Cable troughs hang on brackets from the sides of box tubes with 5 mm walls. The tubes are welded shut, so nobody can hold a nut inside. We need a threaded fixing for each of the eight bracket screws, and four more in a tube that is made the same as its mate: twelve per machine, 240 a year.

The screw is M10 × 20, grade 8.8, fully tightened, and reaches 10 to 12 mm below the tube's outer face. The bracket lies flat on that face, so nothing may stand proud of it. Inside the tube there is 90 mm of free depth. Neighbouring screws are at least 80 mm apart.

If someone leans on a trough, one screw is pulled with up to 4 kN. The tubes are stress-relieved at 580 °C and painted after the fixings are in.

Tightening loads this thread harder than the trough does. An M10 screw of grade 8.8 clamps with about 27 kN. A thread cut straight into the 5 mm wall would have three turns and strip at about 25 kN. Rivet nuts would be quick, but they would have to go in after the furnace, and they can turn in their holes.

So I use a plain bush of S235 round bar, 22 mm across, sawn 15 mm long and tapped through. It sits in a hole in the wall, flush with the outside, and is welded round its edge. The bead stands proud, so it must be ground flush before painting, or the bracket won't lie flat. Even 1 mm of weld left below the face, 69 mm long round the bush, carries the 4 kN at 58 N/mm². The screw then has at least 10 mm of thread, twice what the wall gives.

The thread goes right through, so the screw can't bottom. With 6 mm of steel round the thread, welding heat has some way to go before it reaches it.

The model, in OpenSCAD:

```openscad
// Weld bush M10.

$fn = 96;
eps = 0.01;

d = 10;

// diameter, length: welded flush into tube walls too thin to tap
outside = 22;
length = 15;

difference() {
    translate([0, 0, -length])
        cylinder(d = outside, h = length);
    translate([0, 0, -length - eps])
        cylinder(d = d, h = length + 2 * eps);
}
```
